We need the belly of a tracked carrier's hull, 100 a year. It closes the hull from below, carries the battery and slides over rubble. Positions are from mid-length on the centre line, forward positive.

- Side walls, 2 thick and 450 apart inside, stand on it. Their lower edges run level to 700, then rise at 30 degrees for 200. Behind -545 the plates that carry the gearboxes, 10 thick and also 450 apart inside, take their place.
- Three 60 wide cross beams lie on it at -340, -100 and 380.
- Behind -612 two gearboxes hang below floor level, 182 apart. Between them the floor must reach a cross tube whose front face is at -778.
- The 42 kg battery's tray, 280 wide and 409 long, is centred at 140. Its straps take M8 screws 170 either side of centre, at 30 and 230.

Rain and hose water get in from above and must get out of every bay. Fitters reach under the edges.

One S235 sheet, 6 thick and laser-cut with a single fold, does the whole job. The main panel is 470 wide, so 8 mm stands outside each wall for a weld. Its edge is flush with the gearbox plates, which are welded along their inner faces. The front 200 turns up at 30 degrees along the walls' edges. At the rear the sheet narrows to a 164 wide tail, 9 mm clear of each gearbox, and ends on the cross tube.

Between beams the battery bay spans 420. The battery's 412 N gives about 22 N m. Across the drain holes the section is 2616 mm³, so 8 MPa, and a bump that doubles it still leaves room below 235.

Rubble asks for more, and sets the thickness. With its load the carrier weighs about 980 kg, and one stone can take half of that, 4.8 kN, or twice as much in a bump. In the middle of a bay 2 mm sheet would cave in at about 2π x 235 x 2²/4 = 1.5 kN, and the battery lies right above. At 6 mm the sheet holds 2π x 235 x 6²/4 = 13 kN, more than the bump's 9.6. It weighs 34 kg, 23 more than in 2 mm. The fold's inside radius is 8, and the side walls' designer is asked to round their lower corners there by the same 8, so that they seat.

The beams dam the water, so each of the four bays has its own pair of 16 mm drains, 190 off centre and clear of the tray. They are countersunk from below, and the open edges are broken by 0.5 for hands. Four 9 mm holes take the strap screws.

The part in CadQuery (millimetres):

```python
"""Floor. Drawn in the x and y of the carrier, its underside on z = 0."""

import math
import cadquery as cq

ENDS = (-1, 1)
CLEAR = {3: 3.4, 4: 4.5, 5: 5.5, 6: 6.6, 8: 9, 10: 11, 12: 13.5}  # clearance holes by screw size
EDGE_BREAK = 0.5  # of the cut edges that a hand meets
HULL_X = 225
PLATE_T = 10
FLOOR_T = 6  # one stone under a bay can carry half the carrier
FLOOR_BEND_R = 8
FLOOR_W, FLOOR_REAR = 2 * (HULL_X + PLATE_T), -580
LOWER = 30
LOWER_Y = -793
TAIL_W, TAIL_END = 164, LOWER_Y + LOWER / 2  # the floor's tail between the reducers
NOSE_Y, NOSE_L, NOSE_ANGLE = 700, 200, 30
DRAIN_D, FLOOR_DRAINS = 16, [(x, y) for x in (-190, 190) for y in (-480, -220, 140, 560)]
BATTERY_Y = 140
STRAP_BOLT_X = 170
STRAP_Y = (BATTERY_Y - 110, BATTERY_Y + 90)
STRAP_BOLTS = [(s * STRAP_BOLT_X, y) for y in STRAP_Y for s in ENDS]


def polar(r, degrees, about=(0, 0)):
    return about[0] + r * math.cos(math.radians(degrees)), about[1] + r * math.sin(math.radians(degrees))


knee = (NOSE_Y + FLOOR_T * math.tan(math.radians(NOSE_ANGLE / 2)), 0)
tip = polar(NOSE_L, NOSE_ANGLE, (NOSE_Y, FLOOR_T))
side = [(FLOOR_REAR, 0), knee, polar(FLOOR_T, NOSE_ANGLE - 90, tip), tip,
        (NOSE_Y, FLOOR_T), (FLOOR_REAR, FLOOR_T)]

tail = (
    cq.Workplane("XY", origin=(0, (FLOOR_REAR + TAIL_END) / 2, 0))
    .box(TAIL_W, FLOOR_REAR - TAIL_END, FLOOR_T, centered=(True, True, False))
)
floor = (
    cq.Workplane("YZ")
    .polyline(side).close()
    .extrude(FLOOR_W / 2, both=True)
    .edges(cq.selectors.NearestToPointSelector((0, *knee))).fillet(FLOOR_BEND_R + FLOOR_T)
    .edges(cq.selectors.NearestToPointSelector((0, NOSE_Y, FLOOR_T))).fillet(FLOOR_BEND_R)
    .union(tail)
)
floor = (
    floor.faces("(|X or |Y or >Y) exc <Y")  # all but the tail's end
    .edges().filter(lambda edge: edge.Length() > 2 * FLOOR_T)
    .chamfer(EDGE_BREAK)
)

# from the underside, where the local axes are y and x
floor = (
    floor.copyWorkplane(cq.Workplane("YX"))
    .pushPoints([(y, x) for x, y in FLOOR_DRAINS])
    .cskHole(DRAIN_D, DRAIN_D + 2 * EDGE_BREAK, 90, depth=2 * FLOOR_T)
    .pushPoints([(y, x) for x, y in STRAP_BOLTS])
    .hole(CLEAR[8])
)

result = floor
```
